Inside the plastic grip of a kitchen hand sprayer, water at 8.6 bar and 82 °C has to get from the hose nipple up to the valve body, 3,000 sprayers a year. The body's lower face and the nipple's upper face are 115 mm apart on one axis, each with an M15x1 hole that takes 8 mm of thread, and the grip's hole is 15.3 mm at its narrow lower end. The hose may be pulled sideways with 100 N at 158 mm from the body's face, and the grip can't be counted on to help.

The tube is the sprayer's backbone as well as its pipe, so bending sets its wall. The pull gives 15.8 N·m at the body's face, where the M15x1 thread root is about 13.8 mm. With an 11 mm bore the modulus there is 152 mm³ and the stress 104 MPa, which brass bar carries. A 12 mm bore would leave under 1 mm of metal beneath the thread.

It is 131 mm long: the 115 mm between the faces plus 8 mm into each hole. I keep the outside at 15 mm all along, so it slides through the grip's 15.3 mm hole and needs no turning down between the threads. Both ends have 0.7 mm chamfers to start the threads. These are parallel and don't seal by themselves, so both are screwed in with anaerobic sealant, approved for drinking water and good for 82 °C, which must cure before the water is let in. It is turned and drilled from lead-free brass bar, C69300, as it carries kitchen water, and left unplated, as the grip hides it.

The part in CadQuery (millimetres):

```python
"""Grip tube, z up; z = 0 is the squeeze valve's axis, 30 mm above the valve body's lower face."""

import cadquery as cq

TUBE_D = 15
TUBE_WALL = 2
TUBE_IN = 8
BOSS_END = -30
GRIP_Z = (-145, -15)

z0 = GRIP_Z[0] - TUBE_IN
z1 = BOSS_END + TUBE_IN

result = (
    cq.Workplane("XY", origin=(0, 0, z0))
    .circle(TUBE_D / 2)
    .extrude(z1 - z0)
    .edges("%CIRCLE")
    .chamfer(0.7)
    .faces(">Z")
    .workplane()
    .hole(TUBE_D - 2 * TUBE_WALL)
)
```
